Electrode rolls are wound on cores that slip over a shaft. The shaft is a stainless tube with a journal at each end, and two people lift it by the journals. Design the end piece.

- Tube: 89 mm outside, 2 mm wall, 940 mm long, cut square.
- Journal: 40 mm in diameter, 50 mm long, its shoulder 495 mm from the shaft's middle.
- Cores slide over the end, so nothing may exceed 89 mm or catch.
- On the cart the shaft lies empty on its tube; each end carries half its weight when lifted.
- The whole shaft should stay under 8 kg; the tube weighs 4.
- Clean, dry room. Two per shaft, 120 a year.

Weight picks the material. The piece has a volume of about 382 cm³, which is 1.03 kg in aluminium and about 3 kg in steel. Two aluminium ends bring the shaft to about 6 kg, while steel ends would take it to 10. I turn it from 6061-T6 bar in two chuckings and anodise it black.

It has three steps. A plug 84.6 mm in diameter and 30 mm long is bonded into the tube's 85 mm bore, with 0.2 mm all round for the adhesive. That bond covers about 74 cm², far more than lifting 3 kg needs. The second end shuts air into the tube, which pushes it back out with about 20 N, so both ends stay clamped until the adhesive has set. A collar of 88 mm carries on from the tube for 25 mm, up to the journal's shoulder. The journal is 40 x 50 mm.

Chamfers of 2 mm on the collar's and journal's outer edges let a core slide onto the collar without catching. A third one leads the plug into the tube.

The collar is 1 mm smaller than the tube because the plug may set 0.2 mm off centre in its adhesive. At 89 mm the collar's sharp inner edge would then stand 0.2 mm proud at the seam and catch a core. At 88 mm it stays 0.3 mm below the tube's surface, and still 0.1 mm below where the tube's wall is 10% thin. On the opposite side the tube then stands 0.7 mm above the collar, and a square edge there would stop a core. I therefore ask the tube's designer for a 1 mm chamfer on both outer end edges, to lead the core up.

The model, in CadQuery:

```python
"""Core end. Z runs outward along the shaft; z = 0 is the tube's end, 470 mm from the shaft's middle."""

import cadquery as cq

CORE_TUBE = (89, 2, 940)
CORE_END = dict(plug=30, collar=25, journal=40, stub=50)
CORE_PLUG_D = CORE_TUBE[0] - 2 * CORE_TUBE[1] - 0.4  # bonded in
CORE_COLLAR_D = CORE_TUBE[0] - 1  # stays below the tube's surface, even with the plug off centre

end, d = CORE_END, CORE_COLLAR_D
result = (
    cq.Workplane("XY", origin=(0, 0, -end["plug"]))
    .circle(CORE_PLUG_D / 2)
    .extrude(end["plug"])
    .faces(">Z")
    .workplane()
    .circle(d / 2)
    .extrude(end["collar"])
    .faces("<Z or >Z")
    .edges()
    .chamfer(2)
    .faces(">Z")
    .workplane()
    .circle(end["journal"] / 2)
    .extrude(end["stub"])
    .faces(">Z")
    .edges()
    .chamfer(2)
)
```
